- Hangs an optional inspection camera under a drone's nose, on four rubber damping balls.
- Datum: middle of the belly, y forward, z up.
- Balls: lower necks 6 mm across and 3 mm long, at (±62, 188) from z −37 to −34, and at (±36, 96) from z −23 to −20. Each neck is snapped through a hole. The rubber next to it needs a free space 13 mm across.
- Camera: its quick mount grips a plain ring, 46 mm outside, on a vertical axis at (0, 136). It comes from below and grips between z −33 and −30.
- The upper bracket fills the space above z −7, and above −21 toward the front balls.
- Load: 0.5 kg of camera at 3 g, or 15 N.
- Most of the time no camera is fitted, and the plate still flies. Keep it light.
- Outdoors; 80 a year.

The four necks lie at two heights, 14 mm apart, so a flat sheet can't reach them. I make a ring with four sloping struts and print it in PA12 powder, which follows those slopes without tooling.

The ring is 46 mm outside with a 38 mm bore, so the camera grips a 4 mm wall, on the 3 mm that stay plain below the struts. A 3 mm roof closes it and keeps it round under the grip. The lower edge is bevelled to lead the mount on.

Each strut is a 6 mm rod aimed from the ring straight at its eye. A front eye carries about 3.3 N, some 58 mm from the ring: 190 N mm on 21 mm³, or 9 MPa, which is low for nylon.

The eyes are 17 mm discs, 3 mm thick to match the necks, with a 6 mm hole. Above and below them the struts are cut back to 13 mm across, so the balls can move freely.

The roof has two 4 mm holes, 10 mm apart about its middle, for a safety cord. Without one the plate would hang on the rubber necks alone, 4.2 N on each rear one, and if they tore or pulled through, half a kilo of camera would fall from the drone. The cord is 2 mm thick, runs under the roof from hole to hole and is tied round both arms of the upper bracket, with 10 mm of slack to leave the balls free.

The part in CadQuery (millimetres):

```python
"""Gimbal plate."""

import cadquery as cq

SIDES = (1, -1)  # right, left
DAMPERS = [(s * x, y, z) for x, y, z in ((62, 188, -21), (36, 96, -7)) for s in SIDES]  # upper seats
DAMPER_H, DAMPER_NECK, DAMPER_EYE_D, DAMPER_EYE_T = 13, 6, 15, 3
GIMBAL_RING, GIMBAL_RING_D = (0, 136, -22), 46


def rod(a, b, d):
    way = b - a
    return cq.Workplane(cq.Plane(origin=a, normal=way)).circle(d / 2).extrude(way.Length)


drop = DAMPER_H + DAMPER_EYE_T
ring_r = GIMBAL_RING_D / 2
plate = (
    cq.Workplane("XZ", origin=GIMBAL_RING)
    .polyline([(0, 7), (ring_r - 4, 7), (ring_r, 4), (ring_r, -11), (ring_r - 1, -12), (0, -12)])
    .close()
    .revolve(360, (0, 0), (0, 1))
)

centre = cq.Vector(*GIMBAL_RING)
for x, y, z in DAMPERS:
    eye = cq.Vector(x, y, z - drop + 1)
    way = (eye - centre).normalized()
    plate = plate.union(rod(centre + way * 16, eye - way * 7, 6))

ring = cq.Workplane("XY", origin=GIMBAL_RING)
plate = plate.cut(ring.workplane(offset=-12).circle(ring_r - 4).extrude(16))
# for a safety cord to the upper bracket
plate = plate.cut(ring.workplane(offset=4).pushPoints([(s * 5, 0) for s in SIDES]).circle(2).extrude(3))

# damper eyes
for x, y, z in DAMPERS:
    seat = cq.Workplane("XY", origin=(x, y, z - drop))
    plate = (
        plate.union(seat.circle(DAMPER_EYE_D / 2 + 1).extrude(DAMPER_EYE_T))
        .cut(seat.circle(DAMPER_EYE_D / 2 - 1).extrude(-4))
        .cut(seat.circle(DAMPER_NECK / 2).extrude(DAMPER_EYE_T))
        .cut(seat.workplane(offset=DAMPER_EYE_T).circle(DAMPER_EYE_D / 2 - 1).extrude(4))
    )

result = plate
```
